A small gearbox with a wheel on its shaft stands on the 3 mm deck of a robot car, and a pair of these pieces, one on each side, ties it down. The piece passes through a deck slot of 12.5 x 3.4 mm or, on the outboard side, a notch 12.5 mm wide and 1.8 mm deep in the deck's edge. The gearbox's flat face is 23 mm high, with two 3.1 mm holes for M3 screws at 2.85 and 20.15 mm above the deck's top. The wheel tries to lift the gearbox, with up to about 30 N at one edge of the slot. A second deck lies 30 mm above the first. The floor is 18 mm below the deck's underside, and 10 mm of that must stay free. Outboard, the rim turns 6.6 mm from the gearbox face, and a screw head 2.4 mm high must fit in there too. 240,000 are needed a year, for indoor use.

The load pulls the piece upward through a slot, so a flat T does the job: the stem goes up through the deck and the head catches underneath. It is laser-cut from 3 mm acrylic and needs no bend or thread.

The stem is 12 mm wide and the head 16 mm, which gives a 2 mm shoulder on each side. The head is 6 mm deep and leaves 12 mm to the floor. The stem ends 26 mm above the deck, 4 mm short of the upper one. Sheet and screw head together take 5.4 of the 6.6 mm beside the rim.

The upper hole is 3.8 mm. The lower one is an upright slot, 3.4 x 5.5 mm, which takes up errors in height. With 30 N on one shoulder, pull and bending in the stem at that slot come to about 4 MPa, or 6 MPa at the deck's edge, where the shoulder bears on only part of its thickness.

The part in CadQuery (millimetres):

```python
"""Bracket. Its origin lies between the shoulders that hook under the deck."""

import cadquery as cq

M3_CLEAR = 3.4
M3_NUT = (5.5, 2.4)
SHEET = 3
BRACKET_H, BRACKET_STEM, BRACKET_HEAD, BRACKET_R = 35, 12, (16, 6), 1.5
BRACKET_HOLE = 3.8
BRACKET_SLOT_L = 5.5
BOX_H = 23
NUT_ROOM = 0.1  # between the lower nut's flat and the deck
MOUNT_PITCH = BOX_H - M3_NUT[0] - 2 * NUT_ROOM

middle = SHEET + BOX_H / 2
stem_h = BRACKET_H - BRACKET_HEAD[1]
bracket = (
    cq.Workplane("XY")
    .moveTo(0, -BRACKET_HEAD[1] / 2)
    .rect(*BRACKET_HEAD)
    .extrude(SHEET)
    .moveTo(0, stem_h / 2)
    .rect(BRACKET_STEM, stem_h)
    .extrude(SHEET)
    .edges("|Z")
    .edges("<Y or >Y")
    .fillet(BRACKET_R)
    .faces(">Z")
    .workplane(origin=(0, 0, 0))
    .moveTo(0, middle + MOUNT_PITCH / 2)
    .hole(BRACKET_HOLE)
    .moveTo(0, middle - MOUNT_PITCH / 2)
    .slot2D(BRACKET_SLOT_L, M3_CLEAR, 90)
    .cutThruAll()
)

result = bracket
```
